A hardened gear pin, 1.24 mm in diameter, ends in the plastic lid of a micro servo and pushes sideways with about 80 N when the servo stalls; this part spreads that load over the lid. The lid offers a blind hole of 3.2 mm, 2.4 mm deep. From the hole's floor, the pin's end lies at 0.1 mm and the top of a steel gear that turns on the pin at 2.8 mm; the gear needs 0.2 mm of end play and mustn't rub on the plastic. The lid has to lift off the pin by hand for repair. Yearly need: 200,000.

On its own, the pin would press on the plastic with at least 80 / (1.24 × 2.3) = 28 MPa. Filling the 3.2 mm hole, with 2.2 mm bearing between the chamfers, brings this down to 80 / (3.2 × 2.2) = 11 MPa.

Brass suits both jobs: it turns quickly from bar, and a steel gear can run against its end face. The bush is 2.6 mm long, so it stands 0.2 mm out of the hole. The gear then meets brass, not plastic, and has the 0.2 mm of play it needs.

The outside is knurled to a mean 3.24 mm and bites in the hole when pressed. The bore is sized to 1.245 mm, a close sliding fit: the pin hardly tilts, yet the lid comes off. A 0.15 mm chamfer at the bore's open end finds the pin when the lid goes on, and another outside leads the bush into its hole.

The model, in build123d:

```python
"""Top bush. Spreads the 80 N that the gear pin's end takes at stall over the lid, at 11 MPa; its end face holds the steel gear off the plastic. Zero is the hole's floor, and z runs toward the gear."""

from build123d import *

GEAR_BORE = 1.25
BORE_CHAMFER = 0.15
SEAT_CHAMFER = 0.1
PIN_D = GEAR_BORE - 0.01
BUSH_BORE = PIN_D + 0.005  # a close sliding fit
BUSH_D = 3.2
TOP_BUSH_LONG = 2.6
BUSH_TIGHT = 0.04  # the knurl, 0.1 deep, is drawn smooth at its mean size
DOWN = (Align.CENTER, Align.CENTER, Align.MAX)


def turned(profile, bore=0.0):
    with BuildPart() as blank:
        with BuildSketch(Plane.XZ):
            Polygon((bore / 2, profile[0][1]), *profile, (bore / 2, profile[-1][1]), align=None)
        revolve(axis=Axis.Z)
    return blank.part


def bush_profile(long):
    """Radius and height round the bush, from the end that enters the lid."""
    r = (BUSH_D + BUSH_TIGHT) / 2
    return [(r - BORE_CHAMFER, 0), (r, BORE_CHAMFER), (r, long - SEAT_CHAMFER), (r - SEAT_CHAMFER, long)]


long = TOP_BUSH_LONG

with BuildPart() as part:
    add(turned(bush_profile(long), BUSH_BORE))
    with Locations((0, 0, long)):
        Cone(BUSH_BORE / 2, BUSH_BORE / 2 + BORE_CHAMFER, BORE_CHAMFER, align=DOWN, mode=Mode.SUBTRACT)

result = part.part
```
